- A 10-inch propeller of 5-inch pitch for a quadcopter. It turns anticlockwise, seen from above, and lifts.
- It sits on a motor face 15 mm across, with shallow radial grooves, round a 5 mm shaft.
- Measured up from that face, the shaft is threaded M5 from 7 mm to its end at 18 mm. A washer, 14.2 mm across and 2 mm thick, and a nut 6.2 mm high must fit above the hub.
- Full thrust is 38 N, at about 13,000 rpm and 0.6 N m. Unloaded, the motor can reach 20,000 rpm at 22.2 V and 22,700 rpm at the full 25.2 V.
- Propellers of the other hand fly on the same aircraft, so a fitter must be able to tell them apart.
- 6,000 a year; they are replaced often.

Twisted blades in thousands call for a mould, and the load for a stiff plastic: PA6 with 30% glass. Three blades share the thrust, 12.7 N each.

Between 60 and 115 mm radius the blade's pitch stays at 124 to 136 mm, close to the 5 inches asked for. Thickness falls from 3.4 mm at 12 mm radius to 0.9 mm at the tip. The trailing edge keeps 0.6 mm, so that the mould fills.

The hub is 18 mm across and 9 mm high. With washer and nut it takes 17.2 of the shaft's 18 mm. Three curved pockets, 7 mm deep from below, leave walls of 1.8 to 2.1 mm, and webs of 1.5 mm between the pockets, in place of a thick lump that would sink. The bore tapers by 0.5° a side to 5.1 mm at the top. Three sunk arrowheads on the hub show the way of turning, until the washer covers them. Burst speed is to be tested.

The model, in CadQuery:

```python
"""Propeller CCW."""

import math
import cadquery as cq

HUB_D, HUB_H, HUB_BORE, HUB_PARTING, DRAFT = 18, 9, 5.1, 1, 0.5
POCKET_AT, POCKET_W, POCKET_ARC, POCKET_DEPTH = 5.7, 2.6, 78, 7
ARROW_AT, ARROW_L, ARROW_W, ARROW_DEPTH = 5, 4.5, 2.6, 0.3  # arrowheads under the washer point the way of turning
BLADES, TRAILING_T, CAMBER = 3, 0.6, 0.035
BLADE = [  # radius, leading edge y and z, trailing edge y and z, thickness
    (4, 7.2, 6.1, -5.0, 2.1, 3.8), (12, 8.1, 6.8, -5.8, 1.2, 3.4), (20, 8.9, 7.4, -7.2, 0.1, 3.1),
    (28, 9.7, 7.8, -8.5, -0.5, 2.9), (36, 10.3, 8.0, -9.4, -0.4, 2.7), (44, 10.8, 7.9, -9.5, 0.0, 2.5),
    (52, 11.1, 7.6, -8.7, 0.4, 2.4), (60, 11.3, 7.2, -7.8, 0.8, 2.2), (68, 11.4, 6.8, -7.0, 1.1, 2.1),
    (76, 11.2, 6.3, -6.2, 1.4, 1.9), (84, 10.9, 5.8, -5.4, 1.6, 1.8), (92, 10.3, 5.3, -4.7, 1.8, 1.6),
    (100, 9.5, 4.8, -4.0, 2.0, 1.5), (108, 8.4, 4.3, -3.3, 2.1, 1.4), (115, 7.2, 3.9, -2.7, 2.2, 1.3),
    (120, 6.1, 3.6, -2.3, 2.3, 1.2), (123.5, 5.1, 3.4, -2.1, 2.4, 1.1), (125.7, 3.7, 3.1, -2.0, 2.4, 1.0),
    (127, 1.4, 2.8, -1.9, 2.4, 0.9)]


def turned(profile, arc=360):
    """A half section (radius, z) standing on the XZ plane, revolved about Z."""
    return cq.Workplane("XZ").polyline(profile).close().revolve(arc, (0, 0, 0), (0, 1, 0))


def around(shape, start=0):
    """One copy of the shape for each blade."""
    turns = [cq.Location((0, 0, 0), (0, 0, 1), start + 360 / BLADES * k) for k in range(BLADES)]
    return cq.Workplane().newObject([shape.moved(turn) for turn in turns])


def camber_point(row, u, hand):
    """The blade's mean line, u from 0 at the leading edge to 1 at the trailing edge."""
    r, y0, z0, y1, z1, _ = row
    return cq.Vector(r, hand * (y0 + (y1 - y0) * u), z0 + (z1 - z0) * u + 4 * CAMBER * (y0 - y1) * u * (1 - u))


def aerofoil(row, hand):
    def skin(u, side):
        form = 10 * (0.2969 * math.sqrt(u) - 0.126 * u - 0.3516 * u**2 + 0.2843 * u**3 - 0.1036 * u**4)  # NACA four-digit thickness
        return camber_point(row, u, hand) + cq.Vector(0, 0, side * ((row[5] - 0.4 * TRAILING_T) * form + TRAILING_T * u) / 2)

    steps = [k / 8 for k in range(-8, 9)]
    points = [skin(t * t, math.copysign(1, t)) for t in steps]
    return cq.Wire.assembleEdges([cq.Edge.makeSpline(points, parameters=steps), cq.Edge.makeLine(points[-1], points[0])])


def hub_pocket():
    """Cores out the hub between two blades"""
    mouth = POCKET_W / 2
    floor = mouth - POCKET_DEPTH * math.tan(math.radians(2 * DRAFT))
    end = cq.Solid.makeCone(mouth, floor, POCKET_DEPTH, cq.Vector(POCKET_AT, 0, 0))
    return (
        turned([(POCKET_AT - mouth, 0), (POCKET_AT + mouth, 0), (POCKET_AT + floor, POCKET_DEPTH), (POCKET_AT - floor, POCKET_DEPTH)], POCKET_ARC)
        .union(end)
        .union(end.moved(cq.Location((0, 0, 0), (0, 0, 1), POCKET_ARC)))
        .rotate((0, 0, 0), (0, 0, 1), (360 / BLADES - POCKET_ARC) / 2)
    )


def propeller(hand):
    """hand 1 turns anticlockwise, seen from above."""
    blade = cq.Solid.makeLoft([aerofoil(row, hand) for row in BLADE])
    lean = math.tan(math.radians(DRAFT))
    tip = hand * math.sqrt(ARROW_L**2 - (ARROW_W / 2) ** 2) / 2
    arrow = (
        cq.Workplane("XY", origin=(0, 0, HUB_H))
        .polyline([(ARROW_AT - ARROW_W / 2, -tip), (ARROW_AT + ARROW_W / 2, -tip), (ARROW_AT, tip)])
        .close()
        .extrude(-ARROW_DEPTH)
    )
    return (
        turned([(0, 0), (HUB_D / 2 - lean * HUB_PARTING, 0), (HUB_D / 2, HUB_PARTING), (HUB_D / 2 - lean * (HUB_H - HUB_PARTING), HUB_H), (0, HUB_H)])
        .faces(">Z").edges().fillet(0.5)
        .union(around(blade))
        .cut(cq.Solid.makeCone(HUB_BORE / 2 + lean * HUB_H, HUB_BORE / 2, HUB_H))
        .cut(around(hub_pocket().val()))
        .cut(around(arrow.val(), 180 / BLADES))
    )


result = propeller(1)
```
